In a double shaft shredder for steel drums, pallets and pipe, this toothed disc pulls waste down and shears it against the discs of the other shaft, 350 mm away. It slides onto a hexagon 129.9 across flats with corners turned to 145 diameter, between spacers 244 in diameter and 42 thick; the other shaft carries the same spacers, and this disc must run in the middle of the gap there with 1 at each side and 3 at its tips. Each disc has three hooks, and those of its neighbours stand 30 and 60 degrees from a corner of the hexagon, so these belong at 45. A jam puts 26 kNm on one disc, or 116 kN on one hook; the waste is wet and gritty, and 160 are needed a year.

The gaps fix the main sizes: a radius of 350 - 122 - 3 = 225, so 450 across the tips, and a thickness of 42 - 2 = 40.

The edges must stay sharp on steel and grit, so the disc is D2, profiled from plate and hardened. The faces are ground and the bore wire-cut afterwards, because hardening distorts both.

The hexagonal bore is 130 across flats, 0.1 over the shaft, so the disc slides off for a change. In a jam its pressure peaks at 26,000,000 / (2 x 40 x 32²), about 320 MPa. Its corners are rounded by 8 and clear the shaft's.

Each hook leans forward, with its root 6 degrees behind the tip, so it draws waste in. The root lies at a radius of 177, rounded by 16 to ease the stress in hard steel, and over 100 mm of steel remains to the bore. Turning over a disc with another setting won't do instead, since its hooks would point backward.

CAD program (FreeCAD, mm):

```python
"""Cutter D."""

import FreeCAD as App
import Part
from FreeCAD import Vector
from math import cos, hypot, radians, sin

HEX_AF = 130
HEX_CORNER_R = 8
CUTTER_D = 450
CUTTER_T = 40
HOOKS, HOOK_ROOT_R, HOOK_BACK_R, HOOK_RAKE, GULLET_R, HOOK_STEP = 3, 177, 192, 6, 16, 15


def polar(r, angle):
    return Vector(r * cos(radians(angle)), r * sin(radians(angle)), 0)


def upright_edges(shape):
    return [e for e in shape.Edges if abs(e.CenterOfMass.z - CUTTER_T / 2) < 0.01]


def hexagon_bore():
    corner_r = HEX_AF / 2 / cos(radians(30))
    points = [polar(corner_r, 60 * k) for k in range(6)]
    face = Part.Face(Part.makePolygon(points + points[:1]))
    bore = face.extrude(Vector(0, 0, CUTTER_T))
    return bore.makeFillet(HEX_CORNER_R, upright_edges(bore))


setting = 3 * HOOK_STEP

pitch = 360 / HOOKS
tips = [setting - k * pitch for k in range(HOOKS)]
edges = []
for a in tips:
    tip = polar(CUTTER_D / 2, a)
    root = polar(HOOK_ROOT_R, a + HOOK_RAKE)
    back = polar(HOOK_BACK_R, a - pitch / 2)
    next_tip = polar(CUTTER_D / 2, a - pitch)
    edges.append(Part.LineSegment(tip, root).toShape())
    edges.append(Part.Arc(root, back, next_tip).toShape())

blade = Part.Face(Part.Wire(edges))
disc = blade.extrude(Vector(0, 0, CUTTER_T))
gullets = [
    e for e in upright_edges(disc)
    if abs(hypot(e.CenterOfMass.x, e.CenterOfMass.y) - HOOK_ROOT_R) < 0.01
]
disc = disc.makeFillet(GULLET_R, gullets)
disc = disc.cut(hexagon_bore())

result = disc
Part.show(result)
```
